Design a cover for the wheels of a tracked pool robot. It hides the axle screw and keeps leaves out of the spokes. It's the outermost thing on the robot, so it rubs along pool walls, in sun and chlorine. A dealer has to get it off with a screwdriver and put the same one back.

Datum: the wheel's axis and the outer face of its rim; depths go inward. The rim's bore is 116 across. Four windows, 90° apart, go through the bore's wall. Each is 8.8 wide and runs from 12.35 to 18.5 deep. The axle screw's head ends 2.8 below the face. Round the half of the rim that faces away from the robot's other wheel runs the rubber track; its inner face has a radius of 64 and stands 6 mm out past the rim's face. Round the other half the robot's side plate keeps 67 from the axis; it stands 3 mm out past the rim's face and is bevelled toward the wheel. Stay within 13 mm outside the face. Four a robot makes 120,000 a year.

ASA keeps its colour and toughness in sun, and at this number the cap should come from the mould ready to snap in, with no screws.

Four hooks, 8 wide at the root and about 1.8 thick, reach into the windows. Each barb stands some 0.93 past the bore at its corners, and the arm bends over about 13.5 mm: 1.5 × 1.8 × 0.93 / 13.5² = 1.4% strain. ASA takes nearly 2% once and about 1.1% over and over, so this suits a cap that comes off a few times in its life, not one that comes off weekly. Take a first moulding off and on ten times to prove it. The catch faces slope, so a firm pull releases them. Beside each hook a 7 mm notch under the edge takes a screwdriver. However the wheel stands, at least one notch faces the side plate, where the blade gets in over the bevel and not past the track. Slots above the barbs let the mould form them without slides.

Four short lugs between the hooks centre the cap in the bore. Its edge is 124.4 across, 1.8 clear of the track and 4.8 clear of the side plate.

The middle rises 10.5 above the rim's face, clear of the screw. Twenty ribs stiffen the sloping ring round a 70 mm disc, which has a shallow dimple.

The part in FreeCAD (millimetres):

```python
"""Hub cap. z runs outward along the wheel's axis, and the rim's outer face lies at z = 54 (RIM_END)."""

import math
import FreeCAD as App
import Part
from FreeCAD import Vector

SHUT_OFF = math.tan(math.radians(3.5))  # the lean of faces on which a mould's halves shut
RIM_IN = 58
RIM_END = 54
HOOKS, HOOK_W, HOOK_CATCH, HOOK_ANGLE = 4, 8, 41.5, 50
CAP_R, CAP_TOP, CAP_RIBS = 62.2, 64.5, 20


def outline(points, y=0):
    """A polygon in x and z at y; a point with a third number is rounded to that radius, save the last."""
    corners = [Vector(p[0], y, p[1]) for p in points]
    edges = []
    last = corners[-1]
    for i, corner in enumerate(corners):
        start = end = corner
        if len(points[i]) == 3:
            r = points[i][2]
            back = (corners[i - 1] - corner).normalize()
            on = (corners[i + 1] - corner).normalize()
            half = back.getAngle(on) / 2
            start = corner + back * (r / math.tan(half))
            end = corner + on * (r / math.tan(half))
            middle = corner + (back + on).normalize() * (r / math.sin(half) - r)
        edges.append(Part.LineSegment(last, start).toShape())
        if len(points[i]) == 3:
            edges.append(Part.Arc(start, middle, end).toShape())
        last = end
    return Part.Face(Part.Wire(edges))


def oblong(x0, x1, y0, y1, z, inset=0):
    """A rectangle at height z, made smaller all round by inset."""
    x0, x1, y0, y1 = x0 + inset, x1 - inset, y0 + inset, y1 - inset
    return Part.makePolygon([Vector(x0, y0, z), Vector(x1, y0, z), Vector(x1, y1, z), Vector(x0, y1, z), Vector(x0, y0, z)])


def tapered(*sections):
    """The solid that runs straight from each section to the next."""
    return Part.makeLoft(list(sections), True, True)


def spun(points):
    """The solid of revolution about z of an outline in radius and height."""
    solid = outline(points).revolve(Vector(0, 0, 0), Vector(0, 0, 1), 360)
    # turn the seam half a rib's pitch, where it splits no face between the ribs
    return solid.rotated(Vector(0, 0, 0), Vector(0, 0, 1), 180 / CAP_RIBS)


def around(shape, count, start=0):
    return [shape.rotated(Vector(0, 0, 0), Vector(0, 0, 1), start + 360 * k / count) for k in range(count)]


def barb_face(r):
    """A point on the sloped catch face of the hub cap's barbs, which lets the cap be prised off."""
    return r, HOOK_CATCH + (RIM_IN - r) / math.tan(math.radians(HOOK_ANGLE))


def hook(points):
    """A section in radius and height, as wide as the hub cap's hooks, which narrow toward their barbs."""
    sides = tapered(*(oblong(RIM_IN - 6, RIM_IN + 6, -HOOK_W / 2, HOOK_W / 2, z, (RIM_END - z) * SHUT_OFF) for z in (HOOK_CATCH - 6, RIM_END + 4)))
    return outline(points, -HOOK_W).extrude(Vector(0, 2 * HOOK_W, 0)).common(sides)


def hook_vents():
    """The slots in the hub cap through which its barbs are moulded."""
    return around(hook([barb_face(RIM_IN - 0.5), barb_face(RIM_IN + 0.85), (RIM_IN + 1.7, RIM_END + 3), (RIM_IN - 0.7, RIM_END + 3)]), HOOKS)


def pry_notches():
    """Under the hub cap's edge beside each hook, for a screwdriver's blade."""
    notch = outline([(CAP_R - 4.7, RIM_END - 1), (CAP_R + 1, RIM_END - 1), (CAP_R + 1, RIM_END + 2.8)], -3.5)
    return around(notch.extrude(Vector(0, 7, 0)), HOOKS, 360 / CAP_RIBS)


low, top = RIM_END, CAP_TOP
outside = [(CAP_R, low), (CAP_R, low + 1.5), (CAP_R - 0.2, low + 5.5, 1), (CAP_R - 2.3, low + 5.5), (CAP_R - 2.5, low + 2), (52.5, low + 2), (52, low + 3.5), (36.4, top - 3.2), (36.2, top - 4), (35.2, top - 4), (35, top - 2.6), (27, top, 6)]
inside = [(10, top - 2.4), (26.5, top - 2.4), (32.7, top - 4.4), (33, top - 6), (37, top - 5.8), (49.8, low + 1.6), (50.2, low)]
cap = spun([(0, top - 4.4), *inside, *outside, (0, top)])
cap = cap.cut(Part.makeSphere(28.5, Vector(0, 0, top + 26.5)))  # the dimple

fin = tapered(*(oblong(r, CAP_R - 2, -t, t, z) for r, t, z in ((51, 1, low + 1), (42, 0.85, top - 5.4), (41.5, 0.8, top - 4.6))))
fin = fin.cut(spun([(40, top - 4.3), (CAP_R, low + 5.2), (CAP_R, top), (40, top)]))
cap = cap.fuse(around(fin, CAP_RIBS, 180 / CAP_RIBS)).removeSplitter()

r = RIM_IN - 0.5
barbed = [(r - 2, low + 1), (r - 1.7, HOOK_CATCH - 5.5), (r - 0.4, HOOK_CATCH - 5.5), (r + 1.3, HOOK_CATCH - 1.5), barb_face(r + 1.3), barb_face(r), (r, low + 1)]
cap = cap.fuse(around(hook(barbed), HOOKS)).removeSplitter()
pilot_lug = outline([(r - 1.4, low + 1), (r - 1.3, low - 3), (r - 0.3, low - 3), (r + 0.35, low - 1.8), (r + 0.4, low + 1)], -2)
cap = cap.fuse(around(pilot_lug.extrude(Vector(0, 4, 0)), HOOKS, 180 / HOOKS)).removeSplitter()  # centre it in the rim
cap = cap.cut(hook_vents()).removeSplitter()
cap = cap.cut(pry_notches()).removeSplitter()

result = cap
Part.show(result)
```
